Torque must pass from a gear reducer to a wheel axle that may lie slightly out of line with it. Measured from the cart's centre, the reducer's shaft ends at 160 mm and the axle's at 530 mm. A gear coupling sits on each end, with a 4 mm web between the shaft ends and a 40 mm bore, 60 mm deep, toward this part. Keys are 12 x 8 x 50 mm with round ends. The shaft turns at 26 rpm. It normally carries up to 315 N m, and for moments 630 N m if the opposite wheel slips. Annual need: 60.

The couplings take up the misalignment, so the shaft itself can be plain. It is C45 bright bar, 45 mm in diameter, whose middle stays as bought. Only the two ends are turned, keyseated and ground.

Its length is 530 - 160 - 2 x 4 = 362 mm. Each seat is 60 mm long, to fill the coupling, and 40.03 mm in diameter for a light press fit. The step up to 45 mm stops the coupling.

At 630 N m, a plain 40 mm seat sees 50 MPa in shear. Counting only the 35 mm left beside the 5 mm deep keyseat, it is 75 MPa. The key presses the side of its seat with 31.5 kN. That side is only 4.1 mm high, as the round shaft falls away 0.9 mm there, so the pressure on 4.1 x 38 mm is 202 MPa for the moment of a slip, and half of that in normal use.

Both ends are alike, so the shaft fits either way round and on either side.

The part in FreeCAD (millimetres):

```python
"""Drive shaft, along Z; z = 0 is its middle, 345 mm from the cart's centre."""

import math
import FreeCAD as App
import Part
from FreeCAD import Vector

WHEEL_X = 737
SHAFT_KEY = (12, 8, 50, 5)
SHAFT_D, COUPLING_BORE, SEAT_L, COUPLING_WEB = 45, 40, 60, 4
SHAFT_SEAT = COUPLING_BORE + 0.03
AXLE_END = 207
OUTPUT_END = 160
DRIVE_SHAFT_L = WHEEL_X - AXLE_END - OUTPUT_END - 2 * COUPLING_WEB


def turned(profile):
    """Revolves (diameter, z) points about Z."""
    points = [Vector(d / 2, 0, z) for d, z in profile]
    face = Part.Face(Part.makePolygon(points + points[:1]))
    return face.revolve(Vector(0, 0, 0), Vector(0, 0, 1), 360)


def stepped(start, *steps, edge=1):
    """The profile of a shaft from z = start through steps (diameter, z of its end), with a lead-in on every outer corner."""
    points, before = [(0, start)], 0
    for d, end in (*steps, (0, None)):
        rise = abs(d - before) / 2
        lead = edge if rise > edge + 0.1 else rise
        corner = [(before, start), (d - 2 * lead, start), (d, start + lead)] if d > before else [(before, start - lead), (before - 2 * lead, start), (d, start)]
        points += [p for p in corner if math.dist(p, points[-1]) > 1e-6]
        before, start = d, end
    return list(dict.fromkeys((round(d, 4), round(z, 4)) for d, z in points))


def keyway(key, seat_d, z):
    """A closed keyseat on the +x side of a shaft along Z."""
    x = seat_d / 2 - key[3]
    r = key[0] / 2
    h = key[2] / 2 - r
    a, b = Vector(x, -r, z - h), Vector(x, -r, z + h)
    c, d = Vector(x, r, z + h), Vector(x, r, z - h)
    slot = Part.Wire([
        Part.LineSegment(a, b).toShape(),
        Part.Arc(b, Vector(x, 0, z + h + r), c).toShape(),
        Part.LineSegment(c, d).toShape(),
        Part.Arc(d, Vector(x, 0, z - h - r), a).toShape(),
    ])
    return Part.Face(slot).extrude(Vector(key[1], 0, 0))


DRIVE_SHAFT = stepped(-DRIVE_SHAFT_L / 2, (SHAFT_SEAT, SEAT_L - DRIVE_SHAFT_L / 2), (SHAFT_D, DRIVE_SHAFT_L / 2 - SEAT_L), (SHAFT_SEAT, DRIVE_SHAFT_L / 2))
SHAFT_KEY_AT = (DRIVE_SHAFT_L - SEAT_L) / 2

shaft = turned(DRIVE_SHAFT)
for side in (-1, 1):
    shaft = shaft.cut(keyway(SHAFT_KEY, COUPLING_BORE, side * SHAFT_KEY_AT))

result = shaft
Part.show(result)
```
